- Closes the open side of a small steel box that holds a dispensing robot's air regulator, gauge and valve.
- Datum: plane of the opening, and the box's outer front face.
- Opening: 184.6 mm high and 119.6 mm from front to rear, inside walls 1.2 mm thick.
- The top and bottom walls each have two 4 mm holes for M3 screws from outside, 10 mm in from the opening, 25 and 97 mm from the front face.
- Behind the opening, the valve under the top wall starts 22 mm in; elsewhere fittings come to within 11.5 mm.
- The lid should lie flush, with no screws in its visible face, and come off for service with the box in place.
- Load: a hand pressing on it. No pressure inside. 400 a year.

To keep the face free of screws, the lid is a shallow channel whose flanges go inside the box at top and bottom. It is laser-cut from 1.21 mm steel, bent and powder-coated, the usual choice for a painted box in these numbers.

The flanges reach 15.6 mm in. That is enough for the screws at 10 mm and stops 6.4 mm short of the valve. Each holds two M3 clinch nuts, so the screws go in from outside and nobody has to reach behind the lid.

From front to rear it is 118.6 mm wide, which leaves 0.5 mm at each edge. Over the flanges it measures 184.6 mm, the same as the opening. The screws thus pull the flanges onto the walls without a gap, but paint makes this a push fit, and the thin walls must give slightly. The two bends also stiffen the face against a hand.

CAD program (CadQuery, mm):

```python
"""Air box lid, drawn in its place in the box.

The origin is the middle of the box's top front edge, on the outside: X points into the box from the opening at X = -43, Y to the rear, Z up.
"""

import cadquery as cq

CLINCH = {3: (4.2, 6.3, 1.5), 4: (5.4, 7.9, 2)}  # hole, body, height
CLINCH_HOLE = CLINCH[3][0]
THIN = 1.21
BOX_W = 86
BOX_H = 187
BOX_D = 122
LID_SCREWS = [(10 - BOX_W / 2, y) for y in (25, BOX_D - 25)]


def block(x0, x1, y0, y1, z0, z1, r):
    """Block with its two front edges along Y rounded."""
    return (
        cq.Workplane("XY", origin=(x0, y0, z0))
        .box(x1 - x0, y1 - y0, z1 - z0, centered=False)
        .edges("|Y and <X")
        .fillet(r)
    )


front, back = -BOX_W / 2, (THIN - BOX_W) / 2 + 15
y0, y1 = THIN + 0.5, BOX_D - THIN - 0.5
low, top = THIN - BOX_H, -THIN

# Sheet bent at an inside radius of one thickness
lid = block(front, back, y0, y1, low, top, 2 * THIN).cut(
    block(front + THIN, back, y0, y1, low + THIN, top - THIN, THIN)
)
screws = cq.Workplane("XY").pushPoints(LID_SCREWS).circle(CLINCH_HOLE / 2).extrude(-BOX_H)

result = lid.cut(screws)
```
